This plate joins a rover's deck to one axle. One design serves both ends, so two a year. Datum is the middle of its upper edge, with y down the plate.

- Deck edge: 254 mm wide.
- Gussets inside, at x = ±114.3: 6.35 mm square tabs at y = 17 and 59, to be welded, and a 4-40 nut at 38.
- Ribs inside, at x = ±8: tapped 4-40 at y = 17 and 95.
- Axle, 19.05 mm, across the inside at y = 239. It must slide 13 up and 6 down. U-bolts at x = ±86 have 6.35 mm legs 25.4 apart and 18 mm wide straps. Collars start at x = ±113.9.
- Outside: stiffening angles with six 4-40 screws at x = ±58, y = 13 to 253; a battery ledge with two at x = ±29, y = 255; a battery hold-down at x = ±29, y = 114.

Power leads pass beside the plate's middle, inside belts at x = 147. Belt pull bends it by 80 N m at y = 126, shared with the angles.

I use 3.175 mm 6061-T6, laser-cut, then drilled and countersunk from outside so that the battery meets no screw heads at the ribs.

The outline is an hourglass. It keeps the deck's 254 mm down to y = 66, so the gussets' tabs have metal round them. It narrows to 136 mm between y = 126 and 184, which leaves about 80 mm between plate and belt for the leads. The foot widens to 192 mm, enough for the U-bolt straps and still clear of the collars.

At the waist 80 N m would put about 350 MPa in the bare plate, so it relies on the angles. Their holes are tapped 4-40, five turns in this thickness, and need no nuts inside.

Slots 7 mm wide, from y = 209.5 to 261.5, give the axle its travel. Both plates carry the battery's holes, so there is only one part to cut.

The model, in CadQuery:

```python
"""Sloping plate."""

import cadquery as cq

SIDES = (1, -1)  # right, left
SMALL_D = 2.845
SMALL_CLEAR = 3.4
SMALL_SINK = 6.7
SINK_ANGLE = 82
SHEET, PLATE = 3.175, 6.35
DECK_W = 254
SLOPE_L, FOOT_W, WAIST_W, FOOT_CORNER = 265, 192, 136, 6
SLOPE_HALF = [(DECK_W / 2, 0), (DECK_W / 2, 66), (WAIST_W / 2, 126), (WAIST_W / 2, 184), (FOOT_W / 2, 214), (FOOT_W / 2, SLOPE_L)]
SLOT_X, SLOT_FROM, SLOT_TO, SLOT_W = 86, 209.5, 261.5, 7  # the axle slides 13 up and 6 down
GUSSET_X = 114.3
TAB_AT, TAB_L, TAB_PLAY = (17, 59), 6.35, 0.5
GUSSET_SCREW_AT = 38
SPINE_X = 8
SPINE_LEG_SCREWS = (17, 95)  # along each slope
ANGLE_X = 66
ANGLE_FROM, ANGLE_L = 3, 260
ANGLE_HOLE_X, ANGLE_PITCH, ANGLE_HOLES = 8, 48, 6
LEDGE_AT = ANGLE_FROM + ANGLE_L
LEDGE_HOLE_X = 29
HOLD_DOWN_AT = 114


def hourglass():
    return SLOPE_HALF + [(-x, y) for x, y in SLOPE_HALF[::-1]]


def tab_holes(start, way):
    return [(s * GUSSET_X, start + way * at) for s in SIDES for at in TAB_AT]


SLOPE_SPINE_SCREWS = [(s * SPINE_X, at) for at in SPINE_LEG_SCREWS for s in SIDES]
SLOPE_GUSSET_SCREWS = [(s * GUSSET_X, GUSSET_SCREW_AT) for s in SIDES]
ANGLE_STATIONS = [(k - (ANGLE_HOLES - 1) / 2) * ANGLE_PITCH for k in range(ANGLE_HOLES)]
SLOPE_ANGLE_SCREWS = [(s * (ANGLE_X - ANGLE_HOLE_X), ANGLE_FROM + ANGLE_L / 2 + at) for s in SIDES for at in ANGLE_STATIONS]
LEDGE_SCREWS = [(s * LEDGE_HOLE_X, LEDGE_AT - ANGLE_HOLE_X) for s in SIDES]
HOLD_DOWNS = [(s * LEDGE_HOLE_X, HOLD_DOWN_AT) for s in SIDES]

slope = (
    cq.Workplane("XY")
    .polyline(hourglass())
    .close()
    .extrude(SHEET)
    .edges("|Z and >Y")
    .fillet(FOOT_CORNER)
)
slope = (
    slope.pushPoints(tab_holes(0, 1))
    .rect(PLATE + TAB_PLAY, TAB_L + TAB_PLAY)
    .cutBlind(SHEET)
)
slope = (
    slope.pushPoints([(s * SLOT_X, (SLOT_FROM + SLOT_TO) / 2) for s in SIDES])
    .slot2D(SLOT_TO - SLOT_FROM, SLOT_W, 90)
    .cutBlind(SHEET)
)
# tapped 4-40
slope = slope.pushPoints(SLOPE_ANGLE_SCREWS + LEDGE_SCREWS).circle(SMALL_D / 2).cutBlind(SHEET)
# for the battery's hold-down; both slopes are alike
slope = slope.pushPoints(HOLD_DOWNS).circle(SMALL_CLEAR / 2).cutBlind(SHEET)

# countersunk from below, where the workplane's y runs backwards
underside = cq.Workplane(cq.Plane(origin=(0, 0, 0), xDir=(1, 0, 0), normal=(0, 0, -1)))
slope = (
    slope.copyWorkplane(underside)
    .pushPoints([(x, -y) for x, y in SLOPE_GUSSET_SCREWS + SLOPE_SPINE_SCREWS])
    .cskHole(SMALL_CLEAR, SMALL_SINK, SINK_ANGLE)
)

result = slope
```
